Two masts of a door loader are tied together at their heads. A 25 mm lift shaft runs along the same line.

Datum: the shaft's axis, midway between the masts.

- The masts' inner faces are at ±1,250 mm, and the masts are 100 mm deep, centred on the axis. Flat side plates join beam and mast at front and rear.
- Sprocket hubs on the shaft reach in to ±1,215 mm. A shaft bearing with its plate, 96 mm square and 47.5 mm long, stands on each end of the beam.
- On top: a valve at −1,020 mm (M4, 36 mm apart) and a junction box at −760 mm (M4, 130 mm apart).
- On the rear: cable clips at −1,000, −480, 150 and 850 mm (M4, 60 mm apart vertically).
- Loads: 145 N m from each mast, tending to spread the wheels 2.0 m below, and 0.7 kN down at each bearing.
- 30 per year.

The shaft and the beam want the same line, so I put the shaft inside the beam. A 100 mm square tube with a 4 mm wall leaves 92 mm for a 25 mm shaft, and its ends seat the 96 mm bearing plates. It is as deep as the masts, so flat side plates lie on both without packing.

Length comes from the sprockets: 1,215 less 47.5 leaves 1,167.5 mm, and I saw the S235 tube to ±1,165 mm.

Stress is low, 145 N m on 45,000 mm³, or 3 MPa. Stiffness is what counts. The ends turn by 0.0004 rad, which moves each wheel out by only 0.8 mm.

Valve, junction box and clips screw into M4 threads in the top and rear walls, where 4 mm gives more than five pitches.

The part in CadQuery (millimetres):

```python
"""Top beam."""

import cadquery as cq

TOP_BEAM = (100, 100, 4)
TOP_BEAM_END = 1165
CLIP_SCREWS = 60
TOP_CLIPS = (-1000, -480, 150, 850)
VALVE_SCREWS = 36
SPLITTER_SCREWS = 130
CLUTCH_VALVE_X = -1020
TOP_SPLITTER_X = -760


def pair(u, v, du=0, dv=0):
    return [(u - du / 2, v - dv / 2), (u + du / 2, v + dv / 2)]


wide, high, wall = TOP_BEAM

bore = (
    cq.Workplane("XY")
    .box(2 * TOP_BEAM_END, wide - 2 * wall, high - 2 * wall)
    .edges("|X")
    .fillet(wall)
)

top_holes = (
    cq.Workplane("XY")
    .pushPoints(pair(CLUTCH_VALVE_X, 0, VALVE_SCREWS) + pair(TOP_SPLITTER_X, 0, SPLITTER_SCREWS))
    .circle(4 / 2)
    .extrude(high)
)

# XZ faces -Y, so a negative length reaches the +Y wall
clip_holes = (
    cq.Workplane("XZ")
    .pushPoints([p for x in TOP_CLIPS for p in pair(x, 0, dv=CLIP_SCREWS)])
    .circle(4 / 2)
    .extrude(-wide)
)

result = (
    cq.Workplane("XY")
    .box(2 * TOP_BEAM_END, wide, high)
    .edges("|X")
    .fillet(2 * wall)
    .cut(bore)
    .cut(top_holes)
    .cut(clip_holes)
)
```
